This plate closes the rear of a router's hollow cross beam. The beam is 4,400 long, 420 high and 360 deep; its front, top and bottom are 20 thick, and the top and bottom butt against the plate's inner face. Datum: middle of the beam's length, at its underside.

A tray with a cable chain, some 40 kg in all, hangs on the rear by six M5 screws at height 372, from x −1,950 in steps of 670. Two switch cables leave the beam at x ±1,900, height 100, through grommets for 18 mm holes.

The tool carriage hangs in front and twists the beam with up to 5.5 kN m. No rails run on this side. Keep the beam light. 24 a year.

With the back in place the beam is a closed box, and that is what resists the twist. The shear in this wall is 5.5e6 / (2 × 137,600 × 12) = 1.7 N/mm², so stiffness decides, not strength. At 12 mm the plate weighs 174 kg. Making it 20, like the other walls, would stiffen the beam in twist by about a sixth and add 116 kg. With no rail to carry here, I keep 12.

S235 plate is laser cut to 4,400 × 420 and welded on as the last of the four walls, over the edges of top and bottom. The M5 screws reach 9 into the plate, nearly two diameters, so the tray needs no bosses. Two 18 mm holes pass the switch cables. The corners get R2 and the outline a 0.5 break, since the plate is handled and stays in reach.

CAD program (FreeCAD, mm):

```python
"""Beam back, lying on its outer face. x = 0 is the middle of its length; y counts from the floor, so the beam's underside is at y = 1500."""

import FreeCAD as App
import Part
from FreeCAD import Vector


def grid(xs, ys):
    return [(x, y) for x in xs for y in ys]


def both(v, about=0):
    return (about - v, about + v)


def around(centres, spots):
    return [(x + u, y + v) for x, y in centres for u, v in spots]


X_TRAVEL = 3500
OVERRUN = 70
TRIP = 5
EDGE_BREAK, CORNER_R = 0.5, 2  # on cut edges and corners that a hand meets
BEAM_Z = 1500
BEAM_L = 4400
BEAM_H = 420
BEAM_BACK_T = 12
BUFFER_L = 25
X_SWITCH_AT = TRIP - OVERRUN - BUFFER_L
X_LEAD_Z = 1600
CORD_HOLE = 18
X_STRIKER_L = 110
X_TRAY_Z = 1800
X_TRAY_START = -2050
X_TRAY_BOLTS = grid([100 + 670 * k for k in range(6)], [72])
X_STRIKERS = grid(both(90), [1715])


def circles(d, spots):
    return [Part.makeCylinder(d / 2, BEAM_BACK_T + 2, Vector(x, y, -1)) for x, y in spots]


def break_outline(plate):
    """Rounds the corners of a plate, and chamfers its outline on both faces."""
    middle = BEAM_BACK_T / 2
    corners = [e for e in plate.Edges if abs(e.CenterOfMass.z - middle) < 1]
    plate = plate.makeFillet(CORNER_R, corners)
    outline = [e for e in plate.Edges if abs(e.CenterOfMass.z - middle) > 1]
    return plate.makeChamfer(EDGE_BREAK, outline)


X_STOP = X_TRAVEL / 2 + OVERRUN + X_STRIKERS[1][0] + X_STRIKER_L / 2 + BUFFER_L
X_LEAD_HOLES = grid(both(X_STOP + X_SWITCH_AT), [X_LEAD_Z])

plate = break_outline(Part.makeBox(BEAM_L, BEAM_H, BEAM_BACK_T, Vector(-BEAM_L / 2, BEAM_Z, 0)))
holes = circles(5, around([(X_TRAY_START, X_TRAY_Z)], X_TRAY_BOLTS))
holes += circles(CORD_HOLE, X_LEAD_HOLES)

result = plate.cut(holes)
Part.show(result)
```
